A sheet of fleece filters the air in a small dust bin. It needs a frame that holds it flat and lets the owner lift it out.

Measure from the axis of the bin's air tube, z = 0 on the ledge that carries the fleece. The recess runs from x −24.5 to 75.5 and is 92.9 mm wide, with 9.5 mm corners. The tube is 24 mm outside and stands up through the fleece to z 2.75. A step round it, 26 mm across, carries the fleece at z 0 there too. The fleece is 1 mm thick, lies on the ledge and should be squeezed by a quarter. The bin's cover has a lip round the recess's edge that comes down to z 2.75. Its underside is at 7.5, with ribs down to z 4 at y ±16, ±26 and ±36.

Air flows upward with at most 300 Pa across the fleece. The filter gets knocked out and rinsed. Quantity: 200,000 a year.

Air pushes the fleece up, so the frame lies on top and the fleece is glued to its underside. ABS, moulded, stands rinsing.

The lip at 2.75 and fleece squeezed to 0.75 leave exactly 2 mm for the frame. Its outline is 99.5 x 92.5 mm, about 0.2 mm inside the recess all round. The rim is 2.6 mm wide, under the cover's lip. A ring with a 24.4 mm bore fits round the tube.

Bars 1.6 mm wide divide the area into five by four cells, so the fleece spans only about 18 x 21 mm. At 300 Pa the whole sheet pushes with 2.8 N. One cross bar takes a fifth of that over 87 mm, about 6 MPa even without help from the long bars.

It is strong enough, but not stiff enough. Such a bar alone would bow 5 x 0.55 x 87³ / (384 x 2200 x 1.04), about 2 mm, and the cover's lip holds down only the rim. The ring could then lift by more than the 0.25 mm that the fleece is squeezed, and dusty air would slip past at the tube. So four posts stand on the ring, 2 mm across and 4.75 mm high. They reach the cover's underside, between its ribs, and keep the ring down. Nine tenths of the way over the ring stay open to the air.

A tab 16 mm long and 4.2 high stands on the middle line, between the cover's ribs, to lift it by. It ends 0.5 mm under the cover.

Two things are there for the mould. On both sides of the middle bar, the ring and the cross bar in front of it would leave a wedge only 0.37 mm wide at its tip, too thin for the steel. Both are filled out to 4.5 mm from the middle line, where they are 1 mm wide. All walls have 1° of draft and narrow upward, which takes only 0.07 mm off a bar's top.

CAD program (FreeCAD, mm):

```python
"""Filter frame. A grid with a collar for the bin's tube, whose axis is at x = -50, four posts that reach the cover, and a tab to lift it by. z = 0 on the squeezed fleece, 0.75 above the ledge"""

import math

import FreeCAD as App
import Part
from FreeCAD import Vector

WALL = 1.6
THIN_WALL = 1.4
BLOWER_X = -50.0
INLET_D = 22.0
BIN_X0 = -76.0
BIN_X1 = 27.0
BIN_HALF = 48.0
BIN_CORNER = 11.0
FRAME_T = 2.0
FILTER_CELLS = (5, 4)
FILTER_INSET, FILTER_BORE = THIN_WALL + 0.35, INLET_D + 2.4
POST_D, POST_H = 2.0, 4.75  # from the ring to the cover's underside
LEAN = 0.01746  # how far a wall with 1 degree of draft moves in for each mm of height


def span(x0, x1, half, z, corner=0.0, grow=0.0):
    """A rectangle from x0 to x1 on the centreline, grown all round."""
    x0, x1, half = x0 - grow, x1 + grow, half + grow
    if not corner:
        points = [Vector(x0, -half, z), Vector(x1, -half, z), Vector(x1, half, z), Vector(x0, half, z)]
        return Part.makePolygon(points + points[:1])
    r = corner + grow
    centres = [(x1 - r, half - r), (x0 + r, half - r), (x0 + r, r - half), (x1 - r, r - half)]
    arcs = [
        Part.makeCircle(r, Vector(x, y, z), Vector(0, 0, 1), 90 * i, 90 * (i + 1))
        for i, (x, y) in enumerate(centres)
    ]
    edges = []
    for i, arc in enumerate(arcs):
        following = arcs[(i + 1) % 4]
        edges += [arc, Part.makeLine(arc.Vertexes[-1].Point, following.Vertexes[0].Point)]
    return Part.Wire(edges)


def pad(x0, x1, half, z0, z1, corner=0.0):
    """A span extruded from z0 to z1, up or down, narrowing by its draft."""
    inset = LEAN * abs(z1 - z0)
    return Part.makeLoft([span(x0, x1, half, z0, corner), span(x0, x1, half, z1, corner, -inset)], True, True)


def peg(d, z0, z1, lean=LEAN, at=(BLOWER_X, 0)):
    """A round post or hole, d across at z0, that leans in on its way up to z1."""
    height = z1 - z0
    return Part.makeCone(d / 2, d / 2 - lean * height, height, Vector(at[0], at[1], z0))


def bin_pad(z0, z1, grow=0.0):
    return pad(BIN_X0 - grow, BIN_X1 + grow, BIN_HALF + grow, z0, z1, BIN_CORNER + grow)


columns, rows = FILTER_CELLS
length, width = BIN_X1 - BIN_X0 - 2 * FILTER_INSET, 2 * (BIN_HALF - FILTER_INSET)
middle = (BIN_X0 + BIN_X1) / 2

frame = bin_pad(0, FRAME_T, -FILTER_INSET)
frame = frame.cut(bin_pad(FRAME_T, 0, LEAN * FRAME_T - FILTER_INSET - 2.6))

bars = []
for i in range(1, columns):
    x = middle + (i - columns / 2) * length / columns
    bars.append(pad(x - WALL / 2, x + WALL / 2, width / 2 - 1, 0, FRAME_T))
for i in range(1, rows):
    y = (i - rows / 2) * width / rows
    bar = pad(middle - length / 2 + 1, middle + length / 2 - 1, WALL / 2, 0, FRAME_T)
    bars.append(bar.translated(Vector(0, y, 0)))
# fills the narrow wedges between the ring and the cross bar in front of it
wedge_fill = pad(BLOWER_X + FILTER_BORE / 2 + 1, middle - length / columns / 2, 4.5, 0, FRAME_T)

frame = frame.multiFuse(bars + [wedge_fill, peg(FILTER_BORE + 4.4, 0, FRAME_T)]).removeSplitter()
frame = frame.cut(peg(FILTER_BORE, 0, FRAME_T, -LEAN))

posts = []  # posts by which the cover keeps the ring down
for angle in (45, 135, 225, 315):
    a, r = math.radians(angle), FILTER_BORE / 2 + 1.1
    posts.append(peg(POST_D, FRAME_T, FRAME_T + POST_H, at=(BLOWER_X + r * math.cos(a), r * math.sin(a))))
tab = pad(-12, 4, 0.6, FRAME_T, FRAME_T + 4.2)

result = frame.multiFuse(posts + [tab]).removeSplitter()
Part.show(result)
```
